Design the cross member on which a glue robot's head travels 500 mm. Datum: the middle of its front face; positions in mm.

- Columns behind, at 287.5 either side: M8 threads 62 above and below, a 5 mm dowel 47 above, and a ledge 74 below, on which the beam's lower edge rests.
- Two size 15 rails, 600 long, 40 above and below.
- Motor, NEMA 23: axis 275 right, pilot 38.1, holes on 47.14, shaft 24 long. The belt is 10 wide, and its middle runs 12 ahead of the face.
- Belt idler: pin 280 left; M4 lock screws 292 left, 13 above and below.
- Home switch: plug 255 left, 66 below; M3 screws 245 left, 62.5 and 69.5 below.
- End plates, 604 apart: M5 at 37 above and below.
- Covers: M3 into the upper and lower edges at 0 and 180 either way.

Covers leave 148 mm of height. The head weighs 9 kg and puts 7.6 N m of twist on the beam. We need 300 a year.

Rails, motor and idler all have to lie true to one face, so I use one flat plate: 6061 plate, 604 x 148 x 15 mm, with rail seats and motor pilot milled in one set-up. The rails lie in grooves 1 mm deep, which line them up.

Standing on edge, the plate hardly sags. Twist governs: 3.8 N m to each side at mid-span turns it 3 800 x 288 / (26 000 x 166 000) = 0.00025 rad. It repeats, so taught points allow for it.

The motor sits in a pocket in the back, which leaves a 6 mm web. The shaft then stands 18 mm proud and carries the belt's full width; through 15 mm it would not reach the belt's middle. The 58 mm pocket would pass the plate's end by 2 mm, so it runs out there.

The M8 heads are sunk 8.5 mm. After removal the columns' ledges set the height again, and the dowels, in 5.1 mm holes in the back, set the beam sideways to 0.05 mm either way. End and cover screws go into blind threads in the edges.

The part in build123d (millimetres):

```python
"""Beam. The origin is the middle of its front face; x points right, y up and z ahead, out of that face."""

import functools
import math
from collections import namedtuple
from build123d import *

PITCH = {3: 0.5, 4: 0.7, 5: 0.8, 6: 1, 8: 1.25, 10: 1.5, 12: 1.75}
CLEAR = {3: 3.4, 4: 4.5, 5: 5.5, 6: 6.6, 8: 9}
COUNTERBORE = {3: 6.5, 4: 8, 5: 10, 6: 11, 8: 15}
DOWEL_CORE = 4.9
DOWEL_TIGHT = 4.98
DOWEL_FREE = 5.1
THIN = 1
BED_Z = 97
MOTOR_HOLES = 47.14
MOTOR_PILOT = 38.1
MOTOR_WEB = 6
MOTOR_POCKET = 58
RAIL_W = 15
RAIL_PITCH = 40
RAIL_SINK = 1
LOCK_SCREWS = [(-12, -13), (-12, 13)]
TAKE_UP = 2
SWITCH_OFF = 26
SWITCH_SCREWS = [(10, -3.5), (10, 3.5)]
SWITCH_WAY_D = 12
TABLE_Y = 125
Y_TRAVEL = 300
Y_BELT_X, Y_MIDDLE = 119, TABLE_Y + Y_TRAVEL / 2
COLUMN_IN = 280
COLUMN_T = 15
COLUMN_X = COLUMN_IN + COLUMN_T / 2
BEAM_Z = 540
BEAM_COVER_H = 150
BEAM_Y, BEAM_T, BEAM_L, BEAM_H = 418, 15, 604, BEAM_COVER_H - 2 * THIN
BEAM_BOLTS, BEAM_DOWEL, END_SCREWS, HOOD_SCREWS_X = (-62, 62), 47, (-37, 37), (-180, 0, 180)
X_TRAVEL, HEAD_X = 500, -31
Z_TRAVEL, Z_MIDDLE, Z_BELT_X = 100, 604, -21
BACK_Y = 358
Drive = namedtuple("Drive", "frame travel pulley idler sled clamp rails rail_l blocks home")


def table_drive(side):
    frame = Plane((side * Y_BELT_X, Y_MIDDLE, BED_Z), x_dir=(0, -side, 0), z_dir=(0, 0, 1)).location
    return Drive(frame, Y_TRAVEL, -side * 198, side * 213, side * Y_TRAVEL / 2, 0, (-34,), 430, 30, side)


DRIVES = {
    "left table": table_drive(-1),
    "right table": table_drive(1),
    "x": Drive(Plane((0, BEAM_Y, BEAM_Z), x_dir=(1, 0, 0), z_dir=(0, -1, 0)).location, X_TRAVEL, 275, -280, HEAD_X, -3, (-40, 40), 600, 21.5, -1),
    "z": Drive(Plane((HEAD_X + Z_BELT_X, BACK_Y, Z_MIDDLE), x_dir=(0, 0, 1), z_dir=(0, -1, 0)).location, Z_TRAVEL, 75, -105, 0, -6, (-34,), 200, 22, 1),
}


def grid(across, along, at=(0, 0)):
    return [(at[0] + i * across / 2, at[1] + j * along / 2) for i in (-1, 1) for j in (-1, 1)]


def rail_holes(length):
    count = math.ceil(length / RAIL_PITCH)
    return [(k - (count - 1) / 2) * RAIL_PITCH for k in range(count)]


def slider_place(drive):
    return Pos(drive.idler, 0) * Rot(Z=0 if drive.idler < 0 else 180)


def switch_place(drive):
    return Pos(drive.home * (drive.travel / 2 + 5), drive.rails[0] - SWITCH_OFF) * Rot(Z=0 if drive.home < 0 else 180)


CUT = Mode.SUBTRACT
FACING = {"+Z": (0, 0, 0), "-Z": (180, 0, 0), "+X": (0, 90, 0), "-X": (0, -90, 0), "+Y": (-90, 0, 0), "-Y": (90, 0, 0)}


def sites(facing, level, points, frame=Pos()):
    """Places on a face, their z pointing out of it; the points are the two other coordinates, in the order x, y, z."""
    k = "XYZ".index(facing[1])
    return [frame * Location((*p[:k], level, *p[k:]), FACING[facing]) for p in points]


def block(x0, x1, y0, y1, z0, z1, mode=Mode.ADD):
    with Locations(((x0 + x1) / 2, (y0 + y1) / 2, (z0 + z1) / 2)):
        Box(abs(x1 - x0), abs(y1 - y0), abs(z1 - z0), mode=mode)


def outline(*corners):
    """A closed sketch through corners; a third number rounds that corner."""
    with BuildSketch() as sketch:
        Polygon(*[c[:2] for c in corners], align=None)
        for corner in corners:
            if len(corner) > 2:
                fillet(sketch.vertices().sort_by_distance(corner[:2])[0], corner[2])
    return sketch.sketch


def rounded(width, height, radius, *places):
    """Rectangles with round corners, slots or discs, as a sketch."""
    with BuildSketch() as sketch:
        with Locations(*(places or [(0, 0)])):
            if width == height == 2 * radius:
                Circle(radius)
            elif min(width, height) == 2 * radius:
                SlotOverall(max(width, height), 2 * radius, rotation=90 * (height > width))
            else:
                RectangleRounded(width, height, radius)
    return sketch.sketch


@functools.cache
def spun(*profile):
    with BuildPart() as part:
        revolve(outline(*profile).moved(Plane.XZ.location), Axis.Z)
    return part.part


def turned(profile, places=(Pos(),), mode=Mode.ADD):
    """Revolves a profile of (radius, z) about the z of each place."""
    solid = spun(*profile)
    with Locations(*places):
        add(solid, mode=mode)


def point_of(d):
    """The length of a 140 degree drill's point."""
    return d / 2 * math.tan(math.radians(20))


def drilled(places, d, depth, blind=False):
    turned([(0, 0), (d / 2, 0), (d / 2, -depth), (0, -depth - blind * point_of(d))], places, CUT)


def tapped(places, m, depth, pitch=None):
    """A blind thread of that depth, drilled three pitches deeper."""
    pitch = pitch or PITCH[m]
    core, deep = round(m - pitch, 1), depth + 3 * pitch
    turned([(0, 0), (m / 2, 0), (m / 2, -depth), (core / 2, -depth), (core / 2, -deep), (0, -deep - point_of(core))], places, CUT)


def counterbored(places, m, through, sink):
    head, shank = COUNTERBORE[m] / 2, CLEAR[m] / 2
    turned([(0, 0), (head, 0), (head, -sink), (shank, -sink), (shank, -through), (0, -through)], places, CUT)


def dowelled(places, depth, d=DOWEL_TIGHT):
    """A blind reamed hole with a lead-in."""
    r, core = d / 2, DOWEL_CORE
    turned([(0, 0), (r + 0.3, 0), (r, -0.3), (r, -depth), (core / 2, -depth), (core / 2, -depth - 1), (0, -depth - 1 - point_of(core))], places, CUT)


def drive_seats(drive, frame, thickness, ends, pocket):
    """What a plate needs to carry an axis: rail grooves between ends, the motor's pocket and pilot, and the tapped holes."""
    with Locations(frame):
        for y in drive.rails:
            block(*ends, y - RAIL_W / 2 - 0.05, y + RAIL_W / 2 + 0.05, -RAIL_SINK, 0, CUT)
    extrude(pocket.moved(frame * Pos(drive.pulley, 0, -thickness)), amount=thickness - MOTOR_WEB, dir=Plane(frame).z_dir, mode=CUT)
    pilot = MOTOR_PILOT / 2 + 0.025
    turned([(0, 0), (pilot, 0), (pilot, 0.5 - MOTOR_WEB), (pilot + 0.5, -MOTOR_WEB), (0, -MOTOR_WEB)], [frame * Pos(drive.pulley, 0)], CUT)
    drilled(sites("+Z", 0, grid(MOTOR_HOLES, MOTOR_HOLES, (drive.pulley, 0)), frame), 4, MOTOR_WEB)
    tapped(sites("+Z", -RAIL_SINK, [(x, y) for y in drive.rails for x in rail_holes(drive.rail_l)], frame), 3, 7.5)
    drilled(sites("+Z", 0, LOCK_SCREWS, frame * slider_place(drive)), 4, thickness)
    drilled(sites("+Z", 0, [(drive.idler, 0)], frame), 6 + 2 * TAKE_UP, thickness)  # for the tip of the idler's pin
    tapped(sites("+Z", 0, SWITCH_SCREWS, frame * switch_place(drive)), 3, 7)
    drilled([frame * switch_place(drive)], SWITCH_WAY_D, thickness)  # for the switch's plug


half = BEAM_L / 2
with BuildPart() as part:
    block(-half, half, -BEAM_H / 2, BEAM_H / 2, -BEAM_T, 0)
    drive_seats(DRIVES["x"], Pos(), BEAM_T, (-half, half), rounded(2 * MOTOR_POCKET, MOTOR_POCKET, 5.5, (MOTOR_POCKET / 2, 0)))
    counterbored(sites("+Z", 0, [(s * COLUMN_X, y) for s in (-1, 1) for y in BEAM_BOLTS]), 8, BEAM_T, 8.5)
    dowelled(sites("-Z", -BEAM_T, [(s * COLUMN_X, BEAM_DOWEL) for s in (-1, 1)]), 6.5, DOWEL_FREE)
    for facing, s in (("-X", -1), ("+X", 1)):
        tapped(sites(facing, s * half, [(y, -BEAM_T / 2) for y in END_SCREWS]), 5, 11)
    for facing, s in (("-Y", -1), ("+Y", 1)):
        tapped(sites(facing, s * BEAM_H / 2, [(x, -BEAM_T / 2) for x in HOOD_SCREWS_X]), 3, 7)

result = part.part
```
